Some modules of our cabinet controller have nothing to plug in at the lower front, and they need a closed cover there: 10,000 a year, indoors, no load but handling.

Datum: the module's centre plane is y = 0, x runs up the cabinet, z forward. The module is 24.8 mm wide and open at z 44, from x -49 to x 4.5. There its upper part begins, open toward the cover too, with 1.5 mm sides and a roof at z 79 that is flat for the middle 15 mm and bevelled down to z 75.7 at the sides. On each side it has two snap tabs, 5 mm wide, at x -20.2 and -1. Their barbs reach 0.65 mm outward from y ±10.9, with undersides at z 52.

The front must line up with its neighbours: a ledge at z 63.3 from x -33.5 to -28, with 42° slopes above and below. The board inside comes to 2.2 mm under the ledge.

It must not go onto modules that have sockets. One type has a socket under the lower slope, at y -6.5 to 7, up to z 59 at x -36. The other has one under the upper slope, at y -0.5 to 7, up to z 68 at x -16.

The cover is a thin hood, open at the back and at the upper end, moulded in flame-retardant polycarbonate. Its 1.5 mm wall leaves 0.7 mm over the board at the ledge, the closest place.

The outside follows the neighbours' ledge and 42° slopes. Above them the top rises at 5.5° to meet the module's roof, with bevelled corners.

Four windows, 5.4 × 2.4 mm, in the side walls take the module's barbs. They start at z 51.8, which leaves 0.2 mm under the barbs, so the cover snaps home without having to be exact. There are no loose fasteners.

Two ribs inside, 7.7 and 8.9 mm long and 1.1 mm thick at their lower edges, keep it off the wrong modules. One hangs under the lower slope at y -5.5, down to z 52, and would strike the first type's socket. The other hangs under the upper slope at y 0.5, down to z 64, and would strike the second type's. In a module without sockets both hang free.

The part in CadQuery (millimetres):

```python
"""Blank cover."""

from math import radians, tan
import cadquery as cq

WALL = 1.5
DRAFT = 0.6
PLAY = 0.2  # round the barbs
SLICE, HALF = 12.5, 12.4
BACK = -49
TOP = 79
SEAM_X = 4.5
CROWN_W = 15
FACET_DROP = 3.3
RAKE, SLOPE = 5.5, 42  # degrees
STEP_X, LEDGE_X, LEDGE_Z = -28, -33.5, 63.3
SEAT_Z, COVER_TABS, TAB_W, TAB_CATCH = 44, (-20.2, -1), 5, 52  # the module's opening and its snap tabs
COVER_RIBS = [(-41, -5.5, 52), (-21, 0.5, 64)]  # middle of the lower edge, before the slope trims it

COVER_END = [(SEAM_X - 0.4, SEAT_Z), (SEAM_X - 0.05, TOP)]


def hood(wall):
    """The cover's stepped and faceted body, less a wall; it runs on past the cover's open edges."""
    rise, rake = tan(radians(SLOPE)), tan(radians(RAKE))
    lean = 0.35 if wall else 0
    side = [(HALF, SEAT_Z - 3), (HALF - lean, TOP - FACET_DROP), (CROWN_W / 2, TOP)]
    section = (
        cq.Workplane("YZ", origin=(SEAM_X, 0, 0))
        .polyline(side + [(-y, z) for y, z in reversed(side)])
        .close()
    )
    profile = (
        cq.Workplane("XZ")
        .polyline([
            (BACK - 0.1, 38),
            (10, 38),
            (10, LEDGE_Z + (10 - STEP_X) * rise),
            (STEP_X, LEDGE_Z),
            (LEDGE_X, LEDGE_Z),
            (BACK + 0.1, LEDGE_Z + (BACK + 0.1 - LEDGE_X) * rise),
        ])
        .close()
    )
    if wall:
        section = section.offset2D(-wall, "intersection")
        profile = profile.offset2D(-wall, "intersection")
    way = cq.Vector(-1, 0, -rake).normalized() * 60
    body = cq.Workplane(obj=cq.Solid.extrudeLinear(section.val(), [], way))
    return body.intersect(profile.extrude(SLICE, both=True))


def cover_shell():
    end = (
        cq.Workplane("XZ")
        .polyline([(-60, SEAT_Z), *COVER_END, (-60, TOP)])
        .close()
        .extrude(SLICE, both=True)
    )
    catches = (
        cq.Workplane("XZ")
        .pushPoints([(x, TAB_CATCH + 1) for x in COVER_TABS])
        .rect(TAB_W + 2 * PLAY, 2 + 2 * PLAY)
        .extrude(SLICE, both=True)
    )
    return hood(0).cut(hood(WALL)).intersect(end).cut(catches)


cover = cover_shell()
for x, y, z in COVER_RIBS:
    rib = (
        cq.Workplane(cq.Plane(origin=(x, y, z + 10), xDir=(1, 0, 0), normal=(0, 0, -1)))
        .rect(10, 1.3)
        .extrude(10, taper=DRAFT)
    )
    cover = cover.union(rib.intersect(hood(WALL / 2)))

result = cover
```
